Between a motor and its coupling guard a short length of turning shaft is still exposed. We need a hood over it, 300 a year.

Datum is the flat face of the motor's end shield. The shaft is 34.9 mm across, 141 mm above the plates that the guard stands on. The guard's end plate lies from 33 to 34.9 mm in front of the datum; the hood will be fixed in it, and its opening can follow your outline. The coupling hub begins at 50 mm.

The motor's air inlets start 54 mm from the shaft's axis, reach out to 85 mm and must stay clear. The motor may shift 1.2 mm sideways during alignment. The whole guard, hood included, lifts straight up for service. No finger may get in between hood and motor. The shaft runs at 1760 rpm; the hood itself carries no load, but may be leaned on.

Lifting straight up over a shaft means the hood must be open below. It is an inverted U: half round over the shaft, with straight legs down to 3 mm above the plates.

The outside radius is 25 mm in 1.9 mm sheet. That leaves 5.6 mm round the shaft, enough for the 1.2 mm shift, and the round top stays well inside the air inlets at 54 mm. The legs do pass in front of the lower inlets, 4 mm off and edge on. Each hides a strip of 1.9 x 33 mm, together 125 mm² of a ring of 13,500 mm², or about 1%. Air reaches the inlets between the legs from below and through the hood's open front end.

It is 34 mm long and starts 4 mm from the motor, too narrow a gap for a finger. It then passes through the end plate and stands out 3 mm beyond it, which gives an edge to weld along and stays 12 mm short of the hub.

One strip of DC01 steel is laser cut and rolled to the U, so no die is needed. The 1.9 mm thickness keeps the legs stiff if someone leans on the guard.

The model, in CadQuery:

```python
"""Shaft guard. Covers the motor's shaft up to the end shield. It is open below, so that the whole guard lifts off.
x = 0 is the hood's end at the motor, 4 mm in front of the end shield's face, and x runs toward the coupling; z = 0 is the top of the plates"""

import cadquery as cq

RAIL_H = 101.6
PAD_T = 4.76
SHIM_T = 3
PAN_T = 2.66
FOOT_H = 205  # shaft above the casing's soles
AXIS_Z = RAIL_H + PAN_T + FOOT_H
MOTOR_H = 133.35  # NEMA 215T: D
PLATE_Z = AXIS_Z - MOTOR_H - SHIM_T - PAD_T  # top of the motor plates
GUARD_T = 1.9
GUARD_END_GAP = 3
SHAFT_GUARD_L = 34
SHAFT_GUARD_R = 25
GUARD_AXIS = AXIS_Z - PLATE_Z  # the shaft above the guard's feet


def shaft_arch(radius):
    """Round over the shaft, and straight down to the lower edge of the guard's end."""
    return (
        cq.Workplane("YZ")
        .moveTo(-radius, GUARD_END_GAP)
        .lineTo(radius, GUARD_END_GAP)
        .lineTo(radius, GUARD_AXIS)
        .threePointArc((0, GUARD_AXIS + radius), (-radius, GUARD_AXIS))
        .close()
        .extrude(SHAFT_GUARD_L)
    )


guard = shaft_arch(SHAFT_GUARD_R).cut(shaft_arch(SHAFT_GUARD_R - GUARD_T))

result = guard
```
